- Turns the push of a connecting rod into lift, and passes part of it on to a shaft and a tie rod.
- Datum: shaft axis, and the middle plane of the lift lever. Inboard is towards the bearing.
- Shaft: 35 mm, two opposite keys 10 wide, in line with the lift lever and standing 20.5 from the axis.
- Lift link: on a 20 mm pressed pin, 60 from the axis; its near face is 12 outboard.
- Tie rod and connecting rod: on one 20 mm pin, 80 from the axis, at 90 degrees to the lift lever, anticlockwise from it as seen from outboard. Both 15 thick with eyes of 19 radius; middles 19.5 and 36.5 inboard. Each needs 2 mm beside it.
- Bearing ring's face 61.5 inboard; a circlip 22 outboard.
- Load: from the connecting rod 8.2 kN at mid-stroke and 9.5 kN at the top of the stroke; 17 kN if the lift jams at mid-stroke.
- Swings 30 degrees each way. 1,500 a year.

A single arm in line with the lift lever would hold the pin 26.5 mm away from the connecting rod's middle. In a jam, 17 kN × 26.5 mm would bend a 20 mm pin to about 570 MPa. I therefore hold the pin at both ends in a fork. Its slot is 36 mm wide, just enough for both rods and their gaps, and the pin's stress falls to about 150 MPa.

The piece is drop-forged in 42CrMo4, with the upright as one solid block that is slotted afterwards. That keeps the dies simple. The slot starts 36 mm from the axis, and its root corners have a 4 mm radius against cracking.

The cheeks are 20 and 15.5 mm thick. The hub is 83.5 mm long and reaches from circlip to bearing ring, so it needs no spacer. Both fork eyes are reamed in line, in one holding with the 35 mm bore, and then the two keyways are broached.

The model, in CadQuery:

```python
"""Drive crank. The bell crank that the connecting rod pushes: its fork holds the drive pin at both ends."""

import math
import cadquery as cq

WEB_Y = 190
WEB_T = 10
SHAFT_D = 35
LEVER = 60
UPRIGHT = 80
PIN_D = 20
EYE_R = 19
LINK_T, ARM_T, BELL_HUB, GAP = 15, 20, 44, 2
CRANK_Y = 214  # middle planes, in order outward: the crank that drives the connecting rod, connecting rod, tie rod, lift lever
ROD_Y = CRANK_Y + ARM_T / 2 + GAP + LINK_T / 2
TIE_Y = ROD_Y + GAP + LINK_T
BELL_Y = TIE_Y + LINK_T / 2 + GAP + ARM_T / 2
KEY, KEY_FLOOR = (40, 10, 8), 12.5  # DIN 6885 B, two in each hub: 100 MPa at 320 N m
BEARING_OUTER = 20
BEARING_INNER = 25
HOUSING_T = 6
BEARING_Y = WEB_Y + WEB_T + HOUSING_T - BEARING_OUTER / 2
HUB_GAP = BELL_Y - BELL_HUB / 2 - BEARING_Y - BEARING_INNER / 2
FAR = 700


def drafted_boss(at, radius, thickness, draft):
    """A round boss with draft both ways from the parting at z = 0."""
    small = radius - thickness / 2 * math.tan(math.radians(draft))
    return (
        cq.Workplane("XZ", origin=(at[0], at[1], 0))
        .polyline([(0, -thickness / 2), (small, -thickness / 2), (radius, 0), (small, thickness / 2), (0, thickness / 2)])
        .close()
        .revolve(360, (0, 0), (0, 1))
    )


FORK = (ARM_T / 2, BELL_Y - ROD_Y + LINK_T / 2 + GAP, BELL_HUB / 2 + HUB_GAP)  # faces of the fork's cheeks, inboard (+z) from the lift lever's middle plane
BELL_EYES = [(-LEVER, 0), (0, UPRIGHT)]
BELL_HUB_R, BELL_ARM, FORK_DRAFT, FORK_GROWTH, FORK_ROOT, FORK_FILLET = 29, 14, 3, 2, 36, 4
KEYWAYS = (2 * (KEY_FLOOR + KEY[2] + 0.3), KEY[1])


def upright_outline():
    """The hub and the upright's round-ended block, with the corners between them rounded."""
    hub, half, corner = BELL_HUB_R + FORK_GROWTH, EYE_R + FORK_GROWTH, 12
    side_y = math.sqrt((hub + corner) ** 2 - (half + corner) ** 2)
    hub_x = (half + corner) * hub / (hub + corner)
    hub_y = side_y * hub / (hub + corner)
    return (
        cq.Workplane("XY")
        .moveTo(half, side_y)
        .lineTo(half, UPRIGHT)
        .threePointArc((0, UPRIGHT + half), (-half, UPRIGHT))
        .lineTo(-half, side_y)
        .tangentArcPoint((-hub_x, hub_y), relative=False)
        .threePointArc((0, -hub), (hub_x, hub_y))
        .tangentArcPoint((half, side_y), relative=False)
        .close()
    )


def drive_crank_forging():
    """Its upright is one deep block, which is slotted afterwards."""
    lever = (
        cq.Workplane("XY")
        .polyline([(0, 21), (-LEVER, 14), (-LEVER, -14), (0, -21)])
        .close()
        .extrude(BELL_ARM / 2, both=True, taper=5)
        .union(drafted_boss(BELL_EYES[0], EYE_R, ARM_T, 5))
    )
    # Rounds the corners where the boss rises from the arm's faces
    lever = (
        lever.edges()
        .filter(lambda e: e.geomType() != "LINE" and abs(abs(e.Center().z) - BELL_ARM / 2) < 0.01)
        .fillet(2)
    )
    return (
        lever
        .union(upright_outline().extrude(FORK[2], taper=FORK_DRAFT))
        .union(upright_outline().extrude(-BELL_HUB / 2, taper=FORK_DRAFT))
    )


def fork_slot(z):
    return (
        cq.Workplane("XY")
        .box(2 * BELL_HUB, UPRIGHT, FORK[1] - FORK[0], centered=(True, False, False))
        .edges("|X")
        .fillet(FORK_FILLET)
        .translate((0, FORK_ROOT, z))
    )


result = (
    drive_crank_forging()
    .cut(cq.Workplane("XY").circle(SHAFT_D / 2).extrude(FAR, both=True))
    .cut(cq.Workplane("XY").pushPoints(BELL_EYES).circle(PIN_D / 2).extrude(FAR, both=True))
    .cut(cq.Workplane("XY").box(*KEYWAYS, FAR))
    .cut(fork_slot(FORK[0]))
    .cut(fork_slot(-FORK[1]))
)
```
